Malt that has been cracked once falls on this roller, which carries it into a second, finer gap against a 37 mm drive roller. Only the grain turns it. Each end runs in its own flanged bush, 8 mm in bore and 5.5 long, with thrust faces 75.75 mm either side of the roller's middle and 7.5 mm of depth behind each face. The owner shifts each bush separately, so that the axes stand 37.1 to 38.7 mm apart for a gap of 0.1 to 1.7 mm. One end may be at its nearest while the other is at its farthest, and the roller must still turn freely. A stone caught near one end pushes that journal with about 2.8 kN. The mill is brushed clean and never washed; it needs 3,000 of these a year.

The hard case is one end near and one end far. The bushes' middles are 157 mm apart, so 1.6 mm of difference leans the roller by 10.2 mrad. With 7.94 mm journals the play is 0.06 mm, and over a 5.5 mm bush that allows 10.9 mrad. A closer fit of 0.04 mm would allow only 7.3 and bind.

The journals are 6.5 mm long. They pass right through the bushes and end at least 1 mm short of the bottom. A stone's 2.8 kN acts about 3 mm from the roller's end face, which is some 170 MPa of bending in the journal, within what C45 bears.

The body is 37 mm in diameter, as the gaps require, and 151 mm long, which leaves 0.5 mm of float. I turn it in one piece with its journals, with 60° centre holes for the tailstock, and cut the knurl last so that the points keep the full diameter. The knurl is drawn plain. Food-grade oil protects the steel, since the mill stays dry.

The model, in OpenSCAD:

```openscad
// Lower roller.

$fn = 96;

ROLLER_D = 37;
ROLLER_L = 151;
PLAY = 0.04;
// short and slack enough to run free with one end at its nearest and the other at its farthest
LOWER_JOURNAL_D = 8;
LOWER_JOURNAL_L = 6.5;
LOWER_PLAY = 0.06;
// 60 degree centre holes; chamfers
CENTRE_D = 4;
EDGE = 0.5;

eps = 0.01;

// Along z, about its middle; each journal is [bush bore, length].
module roller(left, right, play = PLAY) {
    body();
    for (end = [[180, left], [0, right]])
        rotate([end[0], 0, 0])
            translate([0, 0, ROLLER_L / 2])
                journal(end[1][0] - play, end[1][1]);
}

module body() {
    r = ROLLER_D / 2;
    h = ROLLER_L / 2;
    rotate_extrude()
        polygon([
            [0, -h], [r - EDGE, -h], [r, -h + EDGE],
            [r, h - EDGE], [r - EDGE, h], [0, h]
        ]);
}

// Up from z = 0, rooted in the body by eps.
module journal(d, length) {
    r = d / 2;
    difference() {
        rotate_extrude()
            polygon([
                [0, -eps], [r, -eps], [r, length - EDGE],
                [r - EDGE, length], [0, length]
            ]);
        translate([0, 0, length])
            centre();
    }
}

// Point down, its mouth at z = 0.
module centre() {
    depth = CENTRE_D / 2 / tan(30);
    translate([0, 0, -depth])
        cylinder(h = depth + eps, r1 = 0, r2 = (depth + eps) * tan(30));
}

roller([LOWER_JOURNAL_D, LOWER_JOURNAL_L], [LOWER_JOURNAL_D, LOWER_JOURNAL_L], LOWER_PLAY);
```
